- The outer iron path of a small AC solenoid coil, leading flux from one end of the winding to the other.
- Datum: middle of the coil's axis; x along it, z up toward the plug.
- The winding with its cheeks is 19.0 mm long and 15.9 mm in diameter. It must go in finished.
- At each end a steel sleeve, 9.24 mm in diameter, is pressed in on the axis. The sleeves' bores must line up, and their flanges bear at x = -10.7 and +10.7.
- Above, a steel bridge 1.5 mm thick closes the path, from z 9.0 to 10.5. Its end slots are 10.96 mm wide.
- The bridge takes half the flux. The core inside has 26 mm² of iron at its narrowest.
- The coil nut presses on the sleeves with about 430 N. The winding's cheeks back the inner faces.
- Plastic is moulded round everything, to 17.5 mm wide and 22.6 mm high about the axis.
- Quantity: 200,000 a year.

A U of bent strip leaves the top open, so the finished winding can enter before the sleeves are pressed in. At this volume it comes from a progressive die, in DC01 steel, which bends easily and carries flux well. The steel is blackened.

The flanges stand 21.4 mm apart and the winding takes 19.0, which leaves 1.2 mm for each arm. At 15 mm wide the web has 18 mm² of iron, against the 13 mm² that half the core's flux asks for. The width also leaves at least 1 mm of plastic at each side.

Each arm ends in a tenon 11 mm wide and 1.5 mm high. It is 0.04 mm wider than the bridge's slot, so the joint is pressed tight and leaves little air gap. Its section is 13.2 mm², still enough. The shoulders beside it set the bridge's height.

The two 9.2 mm holes are reamed in line after bending, because the sleeves' bores must line up. The nut's force goes through the arms into the cheeks, the web and the bridge.

The part in FreeCAD (millimetres):

```python
"""Yoke."""

import FreeCAD as App
import Part
from FreeCAD import Vector

COIL_L = 23
SKIN, YOKE_T, YOKE_W, YOKE_R, YOKE_ROOM, BRIDGE_T = 0.8, 1.2, 15, 0.8, 9, 1.5  # yoke and bridge close a frame round the winding
YOKE_HOLE = 9.2
TENON_W = 11
BOBBIN_END, YOKE_TOP = COIL_L / 2 - SKIN - YOKE_T, YOKE_ROOM + BRIDGE_T


def rounded_block(half_length, bottom, radius):
    """Block up to the yoke's top, with its two lower edges along y rounded."""
    block = Part.makeBox(2 * half_length, YOKE_W, YOKE_TOP - bottom,
                         Vector(-half_length, -YOKE_W / 2, bottom))
    edges = [e for e in block.Edges
             if abs(e.CenterOfMass.z - bottom) < 1e-6 and abs(e.CenterOfMass.x) > 1e-6]
    return block.makeFillet(radius, edges)


outer = rounded_block(BOBBIN_END + YOKE_T, -YOKE_ROOM - YOKE_T, YOKE_R + YOKE_T)
inner = rounded_block(BOBBIN_END, -YOKE_ROOM, YOKE_R)
yoke = outer.cut(inner)

yoke = yoke.cut(Part.makeCylinder(YOKE_HOLE / 2, COIL_L, Vector(-COIL_L / 2, 0, 0), Vector(1, 0, 0)))

for s in (1, -1):
    y = s * (TENON_W + YOKE_W) / 2
    yoke = yoke.cut(Part.makeBox(COIL_L, YOKE_W, BRIDGE_T,
                                 Vector(-COIL_L / 2, y - YOKE_W / 2, YOKE_ROOM)))

result = yoke.removeSplitter()
Part.show(result)
```
